If someone forgets to close the main locks, the drone's 2.4 kg battery must still not slide out of the stern, even with the nose pointing straight up. Design the part that bars its way. It is opened or taken off by gloved hands on a quay, without tools.

Datum: the axis of two 3 mm pins under the stern; x aft, z up. The pins stick out of cheeks 36.4 mm apart and end 9.8 mm from the mid plane. The battery's domed tail has a flat face, 48 mm across, at x 48, centred at z 69.5. On it a boss and a folded pull ring stand up to 6 mm high, within 14.4 mm above and below the centre. At the top you pass forward between two ribs, 11 mm apart, that end at x -6. Above them a sliding latch has its forward face at x -17.9 and its lower edge at z 138.3; when open it shows a gap 11 mm wide and 4.4 high. The floor between the ribs is at z 133, and a wall stands in front of the latch at x -22.4. Under the battery a guide rail, 10 mm wide, slides out 4.5 mm above the datum; between the cheeks a wall stands at x -9. Sand and seawater throughout; 1,500 a year.

The battery pulls with 24 N at mid-height, between the pins and the latch. A band 36 mm wide and 3 mm thick then sees about 24 × 137 / 4 / 54 = 15 MPa. PA6 takes that, and is tough enough to be dropped on a quay. But soaked in seawater it grows by 2% or more: the hook's 36 mm would become 36.7 and jam between the cheeks, 36.4 apart, and the tongue would rise 2.8 mm where the latch leaves it 0.3. So the plate is made of PC-ABS, which also takes the load and the fall, and grows by only about 0.1%: the hook stays under 36.1 mm, and the tongue rises 0.14 mm.

The band follows the tail and touches its flat face. In the middle it bulges out over the boss and keeps the pull ring folded. At the top it narrows to a tongue 10 mm wide, which fits between the ribs and ends in an upright tab in front of the latch.

The lower end is a hook with an open mouth, a little wider than the pins. The mouth leans 40° aft, so the plate swings freely on its pins but comes off only when it is tilted clear of the battery.

It is injection moulded with the tool opening across the width, so hook, bulge and tab need no slides. Thickness and bores taper slightly toward the mould's halves.

The model, in FreeCAD:

```python
"""Pressure plate, of PC-ABS, since PA6 would swell and jam. x and z count from the middle of the drone: the pins' axis, the brief's datum, is at x 212, z -69.5."""

import math

import FreeCAD as App
import Part
from FreeCAD import Vector

SIDES = (-1, 1)
DRAFT = 1
GATE_X = 207
HOOK_X = 212
HOOK_Z = -69.5
HOOK_R = 4.2
HOOK_MOUTH = 3.1
HOOK_SLANT = 40
JOINT_X = -99
SECTION_L = 85
BATTERY_X = JOINT_X + SECTION_L
CAN_X = BATTERY_X + 3
CAN_L = 243
TAIL_L = 28
TAIL_BOSS = 4
PLATE_W, PLATE_T, PLATE_TOP, TONGUE_W = 36, 3, 65.5, 10
LATCH_X = 194
LATCH_PLAY = 0.3


def rectangle(x, z, width, height, y):
    """A wire about (x, z), square to the y axis."""
    u, v = width / 2, height / 2
    return Part.makePolygon([Vector(x - u, y, z - v), Vector(x + u, y, z - v), Vector(x + u, y, z + v), Vector(x - u, y, z + v), Vector(x - u, y, z - v)])


def band(points, radii, half, y):
    """A closed wire that runs at the distance half on both sides of a polyline of (x, z) with rounded corners."""
    def left(way):
        return Vector(-way.z, 0, way.x).normalize() * half

    points = [Vector(x, y, z) for x, z in points]
    edges = []
    for path, bends in ((points, radii), (points[::-1], radii[::-1])):
        stop = path[0] + left(path[1] - path[0])
        for a, b, c, r in zip(path, path[1:], path[2:], bends):
            u, v = (b - a).normalize(), (c - b).normalize()
            turn = u.getAngle(v) / 2
            reach = r * math.tan(turn)
            start = b - u * reach + left(u)
            middle = b + (v - u).normalize() * (r / math.cos(turn) - r) + left(u + v)
            end = b + v * reach + left(v)
            edges += [Part.LineSegment(stop, start).toShape(), Part.Arc(start, middle, end).toShape()]
            stop = end
        across = left(path[-1] - path[-2])
        edges.append(Part.LineSegment(stop, path[-1] + across).toShape())
        edges.append(Part.LineSegment(path[-1] + across, path[-1] - across).toShape())
    return Part.Wire(edges)


TAIL_FACE = CAN_X + CAN_L + TAIL_L

t, face, nose = PLATE_T / 2, TAIL_FACE + PLATE_T / 2, LATCH_X + LATCH_PLAY / 2
top, bump = PLATE_TOP + t, TAIL_FACE + TAIL_BOSS + 5
spine = [(HOOK_X, HOOK_Z), (face - 21, -top), (face, -42), (face, -19), (bump, -12), (bump, 12), (face, 19), (face, 42), (face - 21, top), (nose - 2, top)]
radii = [22, 40, 4, 4, 4, 4, 40, 22]
sections = [band(spine, radii, t - 0.2 * abs(side), side * PLATE_W / 2) for side in (-1, 0, 1)]
plate = Part.makeLoft(sections, True, True)

# the tab that the latch holds
shrink = 2 * TONGUE_W * math.tan(math.radians(DRAFT))
tab = Part.makeLoft([rectangle(nose - 2, top + 1.4, 4 - shrink * abs(side), 6.6 - shrink * abs(side), side * TONGUE_W) for side in (-1, 0, 1)], True, True)
plate = plate.fuse(tab).removeSplitter()

for sy in SIDES:  # the tongue
    points = [(0, sy * TONGUE_W / 2), (GATE_X + 2, sy * TONGUE_W / 2), (GATE_X + 6, sy * (PLATE_W / 2 + 1)), (0, sy * (PLATE_W / 2 + 1))]
    profile = Part.makePolygon([Vector(x, y, 0) for x, y in [*points, points[0]]])
    plate = plate.cut(Part.Face(profile).extrude(Vector(0, 0, 100)))

hook = Vector(HOOK_X, 0, HOOK_Z)
barrel = [Part.makeCone(HOOK_R, HOOK_R - 0.2, PLATE_W / 2, hook, Vector(0, sy, 0)) for sy in SIDES]
plate = plate.fuse(barrel[0].fuse(barrel[1])).removeSplitter()
for sy in SIDES:
    plate = plate.cut(Part.makeCone(1.7, 1.9, 20, hook, Vector(0, sy, 0)))

opening = Part.makeLoft([rectangle(0, HOOK_R, HOOK_MOUTH + 0.4 * abs(side), 2 * HOOK_R, side * 19) for side in (-1, 0, 1)], True, True)
opening.Placement = App.Placement(hook, App.Rotation(Vector(0, 1, 0), HOOK_SLANT))
plate = plate.cut(opening)

result = plate.removeSplitter()
Part.show(result)
```
